A steel pipe column, 215.9 mm in diameter, carries a sloping head plate on which one side of a heavy machine beam is bolted. The head's underside climbs at 31.5° toward the machine's rear and crosses the pipe's axis at the pipe's top. The rear beam bolt stands 318 mm from the pipe's axis, inward and to the rear, and brings down up to 5 kN.

Design the support between pipe and head on that bolt's side. It stands upright on a line out from the pipe's axis, turned 55° toward the rear from straight in to the machine's middle. Below the head the pipe is free for 600 mm. Two columns per machine, eight supports a year, used indoors.

The head plate alone would flex where it overhangs the pipe, so a triangular web props it. I cut it from 9.5 mm S355 plate and weld it to pipe and head.

On this line the head climbs by tan 31.5° × sin 55° = 0.50, so the top edge has that slope. The head also slopes across the web's thickness. The edge is therefore set 1.7 mm low, so that the web's high corner doesn't hold it off.

It reaches 135 mm out from the pipe and runs 250 mm below the pipe's top, which gives a 302 mm joint on the pipe. With 5 kN at the bolt, 210 mm from the pipe, bending there is at most 5,000 × 210 / 145,000 = 7 MPa; stiffness is the aim, not strength. The web ends in blunt edges, 10 mm at the bottom and 15 mm at the tip, because a sharp point would burn away in welding.

CAD program (build123d, mm):

```python
"""Rear head gusset."""

import math
from functools import cache
from build123d import *

def sin(degrees):
    return math.sin(math.radians(degrees))


def cos(degrees):
    return math.cos(math.radians(degrees))


def tan(degrees):
    return math.tan(math.radians(degrees))


T10 = 9.53
SLOPE = 31.5
COLUMN_D = 215.9
HEAD_GUSSET = (135, 250)
HEAD_GUSSET_ANGLE = 55


def outline(*points, radius=0, on=Plane.XY):
    with BuildSketch(on) as sketch:
        Polygon(*points, align=None)
        if radius:
            fillet(sketch.vertices(), radius)
    return sketch.sketch


@cache
def make_head_gusset(rise):
    """Under the column's head, where it climbs (1) or falls (-1); x from the pipe's axis, y from its top."""
    slope, drop, r0 = rise * tan(SLOPE) * sin(HEAD_GUSSET_ANGLE), T10 / 2 * tan(SLOPE) * cos(HEAD_GUSSET_ANGLE), COLUMN_D / 2
    r1, low = r0 + HEAD_GUSSET[0], -HEAD_GUSSET[1]
    with BuildPart() as plate:
        extrude(outline((r0, low), (r0 + 10, low), (r1, slope * r1 - drop - 15), (r1, slope * r1 - drop), (r0, slope * r0 - drop)), T10)
    return plate.part


result = make_head_gusset(1)
```
